Each rotor of a small indoor drone spins inside a guard ring that is open at the top. This part covers that opening while letting air in. Heights are from the ring's top face, radii from the rotor axis, in millimetres.

- Sits on the ring: inside radius 17.2, outside 18.1.
- Three seats at radius 18.8, 120° apart, 2.4 below the ring's top. Each has a 1.25 hole through a 1.4 thick lug, for a 1.2 × 4 tapping screw from below. A notch 2.2 wide crosses the ring's wall at each seat.
- The propeller's hub, 5.7 across, reaches 3.2 up; the blades stay lower.
- The neighbouring body shell starts at radius 18.35 and peaks at 8.9. It stands only between two of the seats, and its side passes the centre of the nearer one at 1.6.
- Worst load: the 31 g aircraft falls 1 m and lands on this part, 0.3 J.
- As light as possible; 800,000 a year.

Air must pass and the part must be light, so I want few members, no heavier than the 0.3 J asks for. PA6 is tough in such sections, and at 800,000 a year injection moulding is the clear process. The gate sits on the hub, the thickest place, so that it packs.

Six spokes, 2 mm wide and 3.2 mm high, join the rim to a solid hub 10.1 mm across. They run level to a rounded knee near radius 11.7 mm and then bow down to the rim, thinning to about 1.5 mm as the bending fades. The top is at 11.6 mm, and the underside clears the propeller's hub by 8.4 − 3.2 = 5.2 mm. Fillets at hub and rim spread the bending where a spoke would crack first.

Spokes of 0.8 × 0.9 mm on an open hub ring would miss the fall. Moist PA6 yields at about 45 MPa, so such a spoke folds at 45 × 0.8 × 0.9² / 4 = 7.3 N·mm. With its underside at 6.7 mm and its opening passing round the propeller's hub, the ring could sink about 4.5 mm, to the blades at 2.2 mm. Meanwhile the level parts, 6.7 mm long, would turn by 0.67 rad at both ends and take up 6 × 2 × 7.3 × 0.67 = 59 mJ, about a fifth of 0.3 J; the rest would drive the cage into the propeller.

Hence the 2 × 3.2 mm spokes, on a solid hub of the same height. Each folds at 45 × 2 × 3.2² / 4 = 230 N·mm, and even with their feet free to turn they resist with 6 × 230 / 12.6 = 110 N. Moist PA6 is soft, about 1000 MPa, so the spokes first spring 45 × 12.6² / (1000 × 3.2) = 2.2 mm, their longer, thinner bows add about 0.4 mm and the hub about 0.8 mm, at half that force on average. By the time they reach the propeller's hub they take up 110 × (5.2 − 3.4 / 2) = 385 mJ. The cage weighs about 1.1 g, 0.8 g more than with the small spokes. Four of them raise the fall to 0.34 J, which the 385 mJ still covers. Spokes and hub cover about a quarter of the opening instead of a tenth, and so let less air in. The top stands 2.7 mm above the shell's peak, and the aircraft grows as much taller. The bows have their thickness inward, since the shell stands close outside the rim. The spokes stay bent after such a fall, and falls onto the cage's edge must be tried on samples. So must the lift with the heavier cages, and whether the guard ring bears the 110 N.

Three lugs, 2.4 mm across, reach down to the seats. A screw enters each by 4 − 1.4 = 2.6 mm; the blind pilot is 3.15 mm deep. Keys 2.0 mm wide enter the notches with 0.1 mm a side and place the cage before the screws are driven.

The model, in CadQuery:

```python
"""Cage."""

from math import cos, hypot, radians, sin
import cadquery as cq

SCREW_L = 4
PILOT_D = 0.95
TIP_ROOM = 0.55
RING_R, RING_IN, RING_BOTTOM, RING_TOP = 18.1, 17.2, 21.6, 25.4
LUG_R, LUG_D, LUG_SEAT, LUG_START = 18.8, 2.4, 23, 90
KEY_W = 2  # the cage's lugs key into notches in the ring
CAGE_RIM_H, CAGE_H, LUG_TOP = 1.2, 11.6, 1.3
CAGE_HUB_D = 10.1
SPOKES, SPOKE_W, SPOKE_H, KNEE_R = 6, 2, 3.2, 11.7  # they take up a 1 m fall before the hub meets the propeller
SPOKE_BLEND, KNEE_ROUND, LUG_ROUND = 0.7, 2, 0.3


def pair(x, y, pitch, turn=0):
    """Two points, pitch apart along x as turned."""
    return [(x + side * pitch / 2 * cos(radians(turn)), y + side * pitch / 2 * sin(radians(turn))) for side in (-1, 1)]


def spoke_line(depth):
    """Hub end, knee, middle of the bow and foot of a spoke, at that depth under its top; the bow thins toward the foot."""
    return [(CAGE_HUB_D / 2 - 0.5, CAGE_H - depth), (KNEE_R - 0.3 * depth, CAGE_H - depth), (15.6 - 0.62 * depth, 7.4 - 0.42 * depth), (RING_R - 0.2 - 0.44 * depth, 2.2 - 0.1 * depth)]


def make_cage():
    seat = LUG_SEAT - RING_TOP
    top, under = spoke_line(0), spoke_line(SPOKE_H)
    spoke = (
        cq.Workplane("XZ", origin=(0, SPOKE_W / 2, 0))
        .moveTo(*under[1])
        .lineTo(*under[0])
        .lineTo(*top[0])
        .lineTo(*top[1])
        .threePointArc(top[2], top[3])
        .lineTo(top[3][0] + 0.05, 0.5)
        .lineTo(RING_IN + 0.1, 0.5)
        .lineTo(*under[3])
        .threePointArc(under[2], under[1])
        .close()
        .extrude(SPOKE_W)
    )
    for x, z in (top[1], under[1]):
        spoke = spoke.edges(cq.selectors.NearestToPointSelector((x, 0, z))).fillet(KNEE_ROUND)

    # blends into the rim
    foot = cq.Workplane("YZ", origin=(RING_IN + 0.1, 0, 0))
    blend_w, blend_h = SPOKE_W + 2 * SPOKE_BLEND, SPOKE_BLEND + 0.3
    rounds = foot.pushPoints(pair(0, CAGE_RIM_H + SPOKE_BLEND, blend_w)).circle(SPOKE_BLEND).extrude(0.55)
    blend = foot.center(0, CAGE_RIM_H - 0.3 + blend_h / 2).rect(blend_w, blend_h).extrude(0.55).cut(rounds)
    spoke = spoke.union(blend)

    key_l = LUG_R - RING_IN - 0.05
    key = cq.Workplane("XY").box(key_l, KEY_W, CAGE_RIM_H - seat, centered=(False, True, False)).translate((-key_l, 0, 0))
    pilot = cq.Workplane("XY").circle(PILOT_D / 2).extrude(RING_BOTTOM + SCREW_L + TIP_ROOM - LUG_SEAT)
    lug = (
        cq.Workplane("XY")
        .circle(LUG_D / 2)
        .extrude(LUG_TOP - seat)
        .faces(">Z")
        .edges()
        .fillet(LUG_ROUND)
        .union(key)
        .cut(pilot)
        .translate((LUG_R, 0, seat))
    )

    rim = (
        cq.Workplane("XY")
        .circle(RING_R)
        .circle(RING_IN)
        .extrude(CAGE_RIM_H)
        .faces(">Z")
        .edges(cq.selectors.RadiusNthSelector(-1))
        .fillet(0.3)
    )

    hub_plane = cq.Workplane("XY", origin=(0, 0, CAGE_H - SPOKE_H))
    stubs = hub_plane.polarArray(CAGE_HUB_D / 2, 0, 360, SPOKES).rect(3, SPOKE_W).extrude(SPOKE_H)
    hub = (
        hub_plane.circle(CAGE_HUB_D / 2)
        .extrude(SPOKE_H)
        .union(stubs)
        .edges("|Z")
        .filter(lambda e: hypot(e.Center().x, e.Center().y) < CAGE_HUB_D / 2 + 0.1)
        .fillet(SPOKE_BLEND)
    )

    cage = rim
    for i in range(SPOKES):
        cage = cage.union(spoke.rotate((0, 0, 0), (0, 0, 1), i * 360 / SPOKES))
    cage = cage.union(hub)
    for i in range(3):
        cage = cage.union(lug.rotate((0, 0, 0), (0, 0, 1), LUG_START + i * 120))
    return cage


result = make_cage()
```
